A toothed belt turns the hollow shaft that drives a robot's forearm roll. This part carries the belt on the shaft's end. Distances are from that end, outward positive.

- Shaft: 39 mm across, bore 27 mm, six M3 threads on a 33 mm circle.
- Bearing 40 x 52 x 7: its outer face is at −12 mm. The part must keep the inner ring, 43.8 mm across, from walking off, with about 0.5 mm of play.
- Belt: HTD 5M, 9 mm wide, middle at +0.35 mm, from a flanged 20-tooth pulley 119.6 mm away. Reduction 1.6:1. The belt is slid on from outside.
- A fixed sleeve 25 mm across runs through the middle; the plate that holds it starts at +8 mm.
- Torque 6.1 N m at peak, 3,600 rpm.
- 300 a year.

A reduction of 1.6 from 20 teeth gives 32 teeth, on an outside diameter of 49.8 mm. The toothed rim is 10.3 mm wide and has no flanges; the motor's pulley guides the belt, which can thus be slid on sideways.

To put the belt's middle at the shaft's end, the pulley sits over the shaft like a cap. Its 39 mm bore centres it and leaves 3.2 mm of metal under the grooves. A 3.2 mm web bears on the shaft's end and takes the six M3 screws. Their heads lie in a recess and end at 6.2 mm, 1.8 mm short of the fixed plate. The web's 27 mm hole clears the sleeve.

A collar 42.5 mm across runs back to 0.5 mm from the bearing. It can touch only the inner ring.

The part is turned from 6061-T6, light for a fast shaft, and its grooves are milled.

The part in CadQuery (millimetres):

```python
"""J4 pulley."""

import math
import cadquery as cq

END_ROOM = 0.5  # between a floating bearing and the shoulder that keeps it on its journal
CLEAR = 3.4
BELT_PITCH = 5
BELT_LAND = 0.57
DRIVEN_TEETH = 32
PULLEY_W = 10.3
PULLEY_SEAT, PULLEY_WEB = 4.8, 3.2  # how far the toothed rim reaches back over the shaft's end, and the thickness of the web that bears on it
GROOVE_R, GROOVE_DEPTH, GROOVE_FLARE, GROOVE_TIP = 1.56, 2.16, 7, 0.48  # the 5M groove of JB/T 7512.2: its bottom, its depth, the lean of each flank and the radius at the rim
J4_BELT_MID = 12.35  # the belt's middle, from the bearing's outer face
J4_SHAFT_D, J4_SHAFT_END, J4_SHAFT_BORE, J4_SHAFT_PCD = 42.5, 39, 27, 33
PULLEY_OD = DRIVEN_TEETH * BELT_PITCH / math.pi - 2 * BELT_LAND
PULLEY_COLLAR = J4_BELT_MID - PULLEY_W / 2 - END_ROOM  # keeps the bearing's inner ring on its journal
CHAMFER = 0.3


def polar(r, angle):
    return r * math.cos(math.radians(angle)), r * math.sin(math.radians(angle))


def groove_side(teeth):
    """One side of an HTD groove on +x: the centre of its bottom, the two ends of its flank, the centre of the radius at the rim, and where that runs out."""
    rim = teeth * BELT_PITCH / math.tau - BELT_LAND
    bottom = cq.Vector(rim - GROOVE_DEPTH + GROOVE_R, 0)
    up, out = cq.Vector(*polar(1, GROOVE_FLARE)), cq.Vector(*polar(1, GROOVE_FLARE + 90))
    beside = bottom + out * (GROOVE_R + GROOVE_TIP)
    flank = math.sqrt((rim - GROOVE_TIP) ** 2 - beside.dot(out) ** 2) - beside.dot(up)
    tip = beside + up * flank
    return bottom, bottom + out * GROOVE_R, tip - out * GROOVE_TIP, tip, tip.normalized() * rim


def grooves(teeth, z, wide):
    """The grooves of an HTD pulley, one of them on +x."""
    bottom, foot, top, tip, rim = groove_side(teeth)
    shoulder = tip + ((top + rim) * 0.5 - tip).normalized() * GROOVE_TIP
    groove = (
        cq.Workplane("XY", origin=(0, 0, z))
        .moveTo(foot.x, foot.y)
        .threePointArc((bottom.x - GROOVE_R, 0), (foot.x, -foot.y))
        .lineTo(top.x, -top.y)
        .threePointArc((shoulder.x, -shoulder.y), (rim.x, -rim.y))
        .lineTo(rim.x * 1.1, -rim.y * 1.1)
        .lineTo(rim.x * 1.1, rim.y * 1.1)
        .lineTo(rim.x, rim.y)
        .threePointArc((shoulder.x, shoulder.y), (top.x, top.y))
        .close()
        .extrude(wide)
        .val()
    )
    return cq.Workplane("XY").polarArray(0, 0, 360, teeth).eachpoint(lambda loc: groove.moved(loc))


start, end = -PULLEY_SEAT - PULLEY_COLLAR, PULLEY_W - PULLEY_SEAT
collar_r, rim_r = J4_SHAFT_D / 2, PULLEY_OD / 2
seat_r, bore_r, recess_r = (J4_SHAFT_END + 0.02) / 2, J4_SHAFT_BORE / 2, (J4_SHAFT_PCD + 7) / 2

half_section = [
    (collar_r - CHAMFER, start),
    (collar_r, start + CHAMFER),
    (collar_r, -PULLEY_SEAT),
    (rim_r - CHAMFER, -PULLEY_SEAT),
    (rim_r, -PULLEY_SEAT + CHAMFER),
    (rim_r, end - CHAMFER),
    (rim_r - CHAMFER, end),
    (recess_r + CHAMFER, end),
    (recess_r, end - CHAMFER),
    (recess_r, PULLEY_WEB),
    (bore_r + CHAMFER, PULLEY_WEB),
    (bore_r, PULLEY_WEB - CHAMFER),
    (bore_r, CHAMFER),
    (bore_r + CHAMFER, 0),
    (seat_r, 0),
    (seat_r, start + CHAMFER),
    (seat_r + CHAMFER, start),
]

bolts = cq.Workplane("XY").polarArray(J4_SHAFT_PCD / 2, 0, 360, 6).circle(CLEAR / 2).extrude(PULLEY_WEB)

result = (
    cq.Workplane("XZ")
    .polyline(half_section)
    .close()
    .revolve(360, (0, 0, 0), (0, 1, 0))
    .cut(bolts)
    .cut(grooves(DRIVEN_TEETH, -PULLEY_SEAT, PULLEY_W))
)
```
